Between the motor and the belt pulley of a linear axis stands a short upright shaft. It keeps belt pull off the motor. Heights are from the mounting face.

- Lower bearing 698 (8 × 19 × 6 mm) at 14 to 20, held by an 8 mm circlip beneath; the housing's floor is at 10.
- Pulley at 23.5 to 42.5: 10 mm bore, 3 × 3 × 12 mm key.
- Upper bearing 6801 (12 × 21 × 5 mm) at 44.5 to 49.5; it locates the shaft.
- Loose spacers fill the gaps between pulley and bearings.
- Coupling disc from 55 upward: 26 mm across, 3 mm thick, with 5 mm radial slots. It must be driven without play, and the motor may stand 0.2 mm off centre.
- The motor's own 6.35 mm shaft hangs down to 47.

From 52 upward the housing is 29 mm wide. The belt pulls with 274 N at 33; torque reaches 1.2 N·m, speed 800 rpm. 600 a year.

The shaft must line up two bearings, a pulley and a coupling in very little height. I turn it from 303 stainless and grind the bearing seats last.

Its steps grow upward: 8, 9.98, 12 and 14.5 mm, then a 26 mm head. Bearings, spacers and pulley therefore slide on from below against the 14.5 mm shoulder, and one circlip closes the stack. The steps at the pulley's ends stand back 0.2 mm, so the spacers bear on the pulley and not on the shaft.

The head is half of the coupling, which saves a separate hub. Two dogs, 5 mm wide and 2.7 mm high, fit the disc's slots. A 7 mm hole, 9 mm deep, lets the motor's shaft hang free with 1 mm below it.

At the pulley the bending moment is 128 N × 16 mm = 2,050 N·mm. Counting only the 8.2 mm left under the keyway, that is 2,050/54 = 38 MPa.

CAD program (CadQuery, mm):

```python
"""Drive shaft. Its head is the coupling's driven half; both bearing seats are ground to k5."""

import cadquery as cq

BEARINGS = {"683": (3, 7, 3), "686": (6, 13, 5), "698": (8, 19, 6), "6801": (12, 21, 5)}
BELT_Z = 33
PULLEY_L = 19
PULLEY_Z = BELT_Z - PULLEY_L / 2
PULLEY_TOP = PULLEY_Z + PULLEY_L
LOWER_BEARING_Z = 14
UPPER_BEARING_Z = 44.5
SHAFT_D = 10
KEY_W = 3
KEY_L = 12
KEY_SINK = 1.8
SHAFT_TIP_Z, SHAFT_PLAY, SHAFT_SETBACK, SHAFT_CHAMFER = 11.5, 0.02, 0.2, 0.3  # the steps stand back, so that the spacers bear
CIRCLIP_D = 7.6
CIRCLIP_GROOVE = 0.9
COUPLING_D, DOG_W, DOG_H, DOG_BORE = 26, 5, 2.7, 17  # Oldham coupling: two dogs on the shaft's head, two on the motor's hub
SHAFT_HEAD_Z, SHAFT_ROOM_D, SHAFT_ROOM_L = (52.5, 55), 7, 9  # the motor's shaft hangs free in head and disc
UPPER_SPACER_D = 14.5


def shaft_profile():
    """(r, z) from the tip: lower bearing seat, pulley seat, upper bearing seat, its shoulder, and the head."""
    steps = [(BEARINGS["698"][0], SHAFT_TIP_Z), (SHAFT_D - SHAFT_PLAY, PULLEY_Z + SHAFT_SETBACK), (BEARINGS["6801"][0], PULLEY_TOP + SHAFT_SETBACK),
             (UPPER_SPACER_D, UPPER_BEARING_Z + BEARINGS["6801"][2]), (COUPLING_D, SHAFT_HEAD_Z[0])]
    ends = [z for _, z in steps[1:]] + [SHAFT_HEAD_Z[1]]
    return [corner for (d, z), end in zip(steps, ends) for corner in ((d / 2 - SHAFT_CHAMFER, z), (d / 2, z + SHAFT_CHAMFER), (d / 2, end))]


top = SHAFT_HEAD_Z[1]
dogs = (
    cq.Workplane("XY", origin=(0, 0, top))
    .circle(COUPLING_D / 2)
    .circle(DOG_BORE / 2)
    .extrude(DOG_H)
    .intersect(cq.Workplane("XY", origin=(0, 0, top)).rect(DOG_W, 2 * COUPLING_D).extrude(DOG_H))
)
circlip_groove = (
    cq.Workplane("XY", origin=(0, 0, LOWER_BEARING_Z - CIRCLIP_GROOVE))
    .circle(SHAFT_D / 2)
    .circle(CIRCLIP_D / 2)
    .extrude(CIRCLIP_GROOVE)
)
shaft_room = cq.Workplane("XY", origin=(0, 0, top)).circle(SHAFT_ROOM_D / 2).extrude(-SHAFT_ROOM_L)
key = (
    cq.Workplane("YZ", origin=(SHAFT_D / 2 - KEY_SINK, 0, BELT_Z))
    .slot2D(KEY_L, KEY_W, 90)
    .extrude(KEY_W)
)

result = (
    cq.Workplane("XZ")
    .polyline([(0, SHAFT_TIP_Z), *shaft_profile(), (0, top)])
    .close()
    .revolve(360, (0, 0), (0, 1))
    .union(dogs)
    .cut(circlip_groove)
    .cut(shaft_room)
    .cut(key)
)
```
